- What it does: holds a robot joint's cables at the back of the drive, so that their twist never pulls on the plugs of the circuit board there.
- Board: a 57 mm disc. Datum is its rear face and centre.
- Fixing points: M2 screws on three standoffs, 120° apart on a 52 mm circle. They already hold the board and may hold this part too.
- Cables: bundles of up to 5.3 mm, fastened with cable ties. One turns from here into a tube at the board's centre, whose guarded end is 10.6 mm across and stands 2.1 mm up.
- The cables must lie at least 7 mm above the board, to clear its parts and leave room for the bend.
- Motion: the cable in the tube twists up to 178° each way.
- Volume: 3,000 a year, three per arm. The fitter has only hand tools.

A strip over the board, from one standoff to the next, needs no extra screws and no extra holes in the board. I laser cut it from 0.8 mm stainless 304 and bend it four times. Steel this thin stays stiff enough for a cable's pull, and needs no coating.

Two standoffs on the 52 mm circle are 52 × sin 60° = 45 mm apart, which sets the hole spacing. The strip then passes 13 mm from the centre. At 4.4 mm wide, it clears the guarded tube end by 13 − 2.2 − 5.3 = 5.5 mm.

Its top is 8.5 mm above the board, over the 7 mm asked for, with 7.7 mm free below. The flat top is long enough for two ties, one for the cable to the tube and one for a cable that leaves sideways. Bends have a 0.8 mm inside radius, equal to the sheet.

The part in build123d (millimetres):

```python
"""Arm tie bridge. A bent strip over the driver board, from one of its screws to the next.

The strip's z = 0 is the board's rear face, and its +Z points away from the board. Its origin lies midway between
the two screws; the board's centre is 13 mm from there, along +Y."""

import math
from dataclasses import dataclass
from build123d import *

ARM_R = 33.5
CLEARANCE = {2: 2.4, 2.5: 2.9, 3: 3.4, 4: 4.5, 5: 5.5, 6: 6.6}  # ISO 273, medium
EDGE = 0.3  # lead-in chamfer, and edge break
REGISTER_DEEP = 1.2
BOSS_THICK = 2  # of the flexspline
RING_PROUD = 0.5  # the output bearing's inner ring, over the outer one
BALL_BEARING_WIDTH, BEARING_LIP, WAVE_WASHER_HIGH = 4, 0.8, 0.7
FRONT_WALL = 5.5
COVER_SPIGOT = 1.5
WINDING_ROOM = 0.8
TUBE_STEP = 1
TUBE_PLAY = 1
TUBE_BEARING_WIDTH = 3
TUBE_SEAL = (4, 3)
GUARD_GRIP = 2
GUARD_LIP = 1
SHAFT_STEP = 0.2
OUTPUT_SENSOR_ROOM = 1.3
OUTPUT_RING_THICK = 1.2
RING_GAP = 0.4
BOARD_MARGIN = 2.5
PLUG_PITCH, SENSOR_LEADS = 2, 6  # JST PHD; the leads of a motor's Hall sensors and thermistor
BRIDGE_THICK, BRIDGE_WIDTH, BRIDGE_HIGH, BRIDGE_FOOT = 0.8, 4.4, 8.5, 3.7  # the bus is tied to it; from its screw to its leg
FLANGE_SCREW_SUNK = 3.2
NOSE_D = 50.2


@dataclass(eq=False)
class Drive:
    """One size of hollow drive. Z points to the output, and z = 0 is the circular spline's face toward the motor."""
    name: str
    size: int
    od: float  # circular spline, bearing and housings
    bolt_circle: float
    bolts: int
    register: float
    spline_width: float
    cup_length: float
    cup_bore: float
    cup_circle: float
    cup_screw: tuple  # thread, length
    clamp: tuple  # the clamp plate's diameter and thickness
    roller_circle: float
    bearing_width: float
    flange_d: float
    flange_thick: float
    flange_circle: float
    flange_angles: tuple
    tube_d: float
    front_bearing: tuple  # bore, outside
    rear_bearing: tuple
    tube_bearing: tuple
    stator_d: float
    stator_bore: float
    stack: float
    winding: float  # height of the end windings
    slots: int
    cover_flange: float
    bolt_length: float
    brake_d: float
    brake_width: float
    pillar: float
    board_d: float
    bus_plug_r: float
    motor_plug_r: float
    phase_pins: int  # contacts side by side for each phase of the motor
    lead_slot: tuple  # in the rear cover: its inner and outer radius
    radial_screw: tuple  # thread, length
    link_r: float
    bearing_back: float = 0  # how far the output bearing's outer ring reaches back round the cup
    nose: bool = False  # it lies wholly inside its link, and hangs on the nose ring
    variant: str = ""  # the first word of the pieces that are its own
    own: tuple = ()

    def called(self, piece):
        return f"{self.variant if piece in self.own else self.name} {piece}"

    def __post_init__(self):
        self.pitch_d = 2.54 * self.size
        self.mouth_d = NOSE_D if self.nose else self.od
        self.land_d = self.tube_d + TUBE_STEP
        self.shaft_bore = self.land_d + TUBE_PLAY
        self.collar_d = self.front_bearing[0] + 2
        self.rotor_seat = self.front_bearing[0] - SHAFT_STEP
        self.tail_d = self.rear_bearing[0] - SHAFT_STEP
        self.disc_d = self.stator_d - 13.5
        self.cam_circle = (self.land_d + TUBE_SEAL[0] + self.collar_d) / 2
        self.brake_circle = self.brake_d - 5.6
        self.pillar_circle = self.board_d - 2 * BOARD_MARGIN
        self.lead_r = self.stator_d / 2 - 3.6
        self.plug_columns = math.ceil(self.phase_pins / 2) * 3 + SENSOR_LEADS // 2
        self.slot_length = PLUG_PITCH * self.plug_columns + 4
        self.hub_d = self.tube_d + 3
        self.board_bore = self.hub_d + 1
        self.bridge_span = self.pillar_circle * math.sin(math.pi / PILLARS)
        self.bridge_r = self.pillar_circle / 2 * math.cos(math.pi / PILLARS)
        self.flange_grip = self.flange_thick - FLANGE_SCREW_SUNK
        self.z_bearing_back = self.cup_length - self.bearing_back
        self.z_bearing_front = self.cup_length + self.bearing_width
        self.z_output = self.z_bearing_front + RING_PROUD
        self.z_ledge = self.z_output + self.flange_thick
        self.z_clamp = self.cup_length - BOSS_THICK - self.clamp[1]
        self.z_pilot = self.z_clamp + 0.5  # short of the cup screws' heads
        self.z_front_bearing = -REGISTER_DEEP - BEARING_LIP
        self.z_stack = -FRONT_WALL - WINDING_ROOM - self.winding
        self.z_leads = self.z_stack - self.stack - self.winding
        self.z_cover = self.z_leads - 0.7
        self.z_housing_end = self.z_cover - COVER_SPIGOT
        self.z_brake = self.z_housing_end - self.cover_flange
        self.z_washer = self.z_brake + BEARING_LIP
        self.z_rear_bearing = self.z_washer + WAVE_WASHER_HIGH + BALL_BEARING_WIDTH
        self.z_brake_hub = self.z_brake - 4.5
        self.z_board = self.z_brake - self.pillar
        self.z_output_ring = self.z_board + OUTPUT_SENSOR_ROOM
        self.z_carrier = self.z_output_ring + OUTPUT_RING_THICK + RING_GAP
        self.z_tube_bearing = self.z_carrier + TUBE_BEARING_WIDTH
        self.z_shaft_end = self.z_tube_bearing + 2 * RING_GAP
        self.z_hub_end = self.z_board - 0.4
        self.z_tube_end = self.z_hub_end - EDGE - GUARD_GRIP
        self.z_tube_front = self.z_ledge - GUARD_LIP


PILLARS = 3
ARM = Drive("Arm", 17, od=60, bolt_circle=54, bolts=12, register=48, spline_width=5, cup_length=15.5, cup_bore=11, cup_circle=19,
            cup_screw=(5, 22), clamp=(29, 2.5), roller_circle=42.5, bearing_width=11, flange_d=49, flange_thick=6, flange_circle=40,
            flange_angles=tuple(a for a in range(0, 360, 30) if a % 180), tube_d=9, front_bearing=(20, 27), rear_bearing=(15, 21), tube_bearing=(9, 14),
            stator_d=48, stator_bore=33, stack=20, winding=2.5, slots=18, cover_flange=2.5, bolt_length=60, brake_d=45, brake_width=12, pillar=16,
            board_d=57, bus_plug_r=23.5, motor_plug_r=21.2, phase_pins=3, lead_slot=(17.3, 23.3), radial_screw=(2.5, 8), link_r=ARM_R)
d = ARM

leg, end, t = d.bridge_span / 2 - BRIDGE_FOOT, (d.bridge_span + BRIDGE_WIDTH) / 2, BRIDGE_THICK
with BuildPart() as bridge:
    with BuildSketch(Plane.XZ) as side:
        Polygon((0, BRIDGE_HIGH - t), (leg - t, BRIDGE_HIGH - t), (leg - t, 0), (end, 0), (end, t), (leg, t), (leg, BRIDGE_HIGH), (0, BRIDGE_HIGH), align=None)
        for corner, radius in (((leg - t, BRIDGE_HIGH - t), t), ((leg, t), t), ((leg - t, 0), 2 * t), ((leg, BRIDGE_HIGH), 2 * t)):
            fillet(side.vertices().sort_by_distance(corner)[0], radius)
        mirror(about=Plane.YZ)
    extrude(amount=BRIDGE_WIDTH / 2, both=True)
    with GridLocations(d.bridge_span, 0, 2, 1):
        Hole(CLEARANCE[2] / 2)

result = bridge.part
```
